The underside of a tilting box beam needs a floor plate, welded to the webs, the end plates and two ribs. A drive of 813 × 424 mm sits inside and must come out from below, and a hand must get at cables near one end. Both openings get sealed, screwed covers.

Datum is the beam's middle, x along it, y across. The beam tilts from level to 135°, its +y side rising. The webs are 12 mm thick, with outer faces at y ±210 beyond x ±820 and at ±330 within x ±660. The end plates stand at x ±1,134 and are 650 mm wide. The ribs, 12 mm thick, stand across the beam from x ±880 to ±892. The drive lies between x −653 and 160, and between y −148 and 276. The terminal of the welding return reaches out to x 555 and is served from below too. The cables turn upward at x 1,098. Grease lines end at (735, ±200) and must be served from outside.

With full load the floor carries about 70 kN of tension at mid-length. 20 needed yearly, used in a welding shop.

The big opening sets this part, since it takes away most of the section that carries tension. The hatch is 1,320 × 544 mm with 60 mm corners, so the drive, which overlaps its edge by 4 mm, can shift sideways on its way out, and a hand can reach the terminal. At mid-length it leaves two strips of 68 mm, each with an 8 mm screw hole. In 12 mm S235 that makes 1,440 mm², and 70 kN gives 49 MPa.

The outline follows the webs and stands 10 mm outside them at the wide part. Toward the ends it spreads to 590 mm, for a long weld on the end plates.

A second opening, 150 × 220 mm, lies at x 1,012, beside the cables' turn. Round the openings are eighteen M8 threads for cover screws and two for pegs, at y −294. The pegs hold the large cover while it is screwed, but only with the beam tilted to 135°, where the underside faces half upward and their edge is the low one. With the beam level they point straight down and the cover, 20 kg, would drop, so the beam must be tilted before the screws come out. Two M10 × 1 threads take grease nipples. The plate is laser-cut, and its threaded holes are drilled in a jig.

The part in build123d (millimetres):

```python
"""Cradle floor."""

import math
from build123d import *

SPAN = 2480


def grid(xs, ys):
    return [(x, y) for x in xs for y in ys]


def around(centre, points, angle=0):
    """The points, turned by the angle and set round the centre."""
    cos, sin = math.cos(math.radians(angle)), math.sin(math.radians(angle))
    return [(centre[0] + x * cos - y * sin, centre[1] + x * sin + y * cos) for x, y in points]


def mirrored(half):
    return half + [(-x, y) for x, y in half[::-1]]


def spaced(first, last, count):
    return [first + (last - first) * k / (count - 1) for k in range(count)]


WINDOW_R = 30
COVER_SCREW_LAP = 22
RECESS = 2
SEAT_H = 18
GREASE_M = 10
RACE_H = 60
RACE_STEP = 10
RING_TOP = SEAT_H + RACE_STEP + RACE_H
GAP = RING_TOP - RECESS  # from each end plate to the column beside it
DECK_HALF = 220
CHEEK_T = 20
HALF_L = SPAN / 2 - GAP - CHEEK_T
BOX_T = 12
BOX_R = 25
LAND = 10
BELLY = 330
BELLY_X = 660
NECK_X = 820
FLOOR_END = 295
HATCH = (660, 272)  # half sizes
HATCH_HOLES = grid(spaced(-600, 600, 5), (-HATCH[1] - COVER_SCREW_LAP, HATCH[1] + COVER_SCREW_LAP)) + grid((-HATCH[0] - COVER_SCREW_LAP, HATCH[0] + COVER_SCREW_LAP), (-110, 110))
HATCH_R = 60
HATCH_PEGS = grid((-450, 450), [HATCH[1] + COVER_SCREW_LAP])
PORT_X, PORT = 1012, (150, 220)  # hand hole beside the cables' upward turn
PORT_HOLES = grid((-PORT[0] / 2 - COVER_SCREW_LAP, PORT[0] / 2 + COVER_SCREW_LAP), (-PORT[1] / 2, PORT[1] / 2))
CRADLE_NIPPLES = grid([735], (200, -200))


def outline(corners, radii):
    with BuildSketch() as sketch:
        Polygon(*corners, align=None)
        for corner, radius in zip(corners, radii):
            if radius:
                fillet(sketch.vertices().sort_by_distance(corner)[0], radius)
    return sketch.sketch


def drilled(points, d):
    with Locations(*points):
        Hole(d / 2)


def box_outline(end, neck):
    half = [(HALF_L, -end), (HALF_L, end), (NECK_X, neck), (BELLY_X + 4, BELLY + LAND)]
    half = [(x, -y) for x, y in half[:1:-1]] + half
    return outline(mirrored(half), [BOX_R, BOX_R, 0, 0, BOX_R, BOX_R] * 2)


def floor_holes():
    """The covers lie face down under the floor."""
    return HATCH_HOLES + [(x, -y) for x, y in HATCH_PEGS] + around((PORT_X, 0), PORT_HOLES)


with BuildPart() as floor:
    with BuildSketch():
        add(box_outline(FLOOR_END, DECK_HALF + 25))
        RectangleRounded(2 * HATCH[0], 2 * HATCH[1], HATCH_R, mode=Mode.SUBTRACT)
        with Locations((PORT_X, 0)):
            RectangleRounded(*PORT, WINDOW_R, mode=Mode.SUBTRACT)
    extrude(amount=BOX_T)
    drilled(floor_holes(), 8)
    drilled(CRADLE_NIPPLES, GREASE_M)

result = floor.part
```
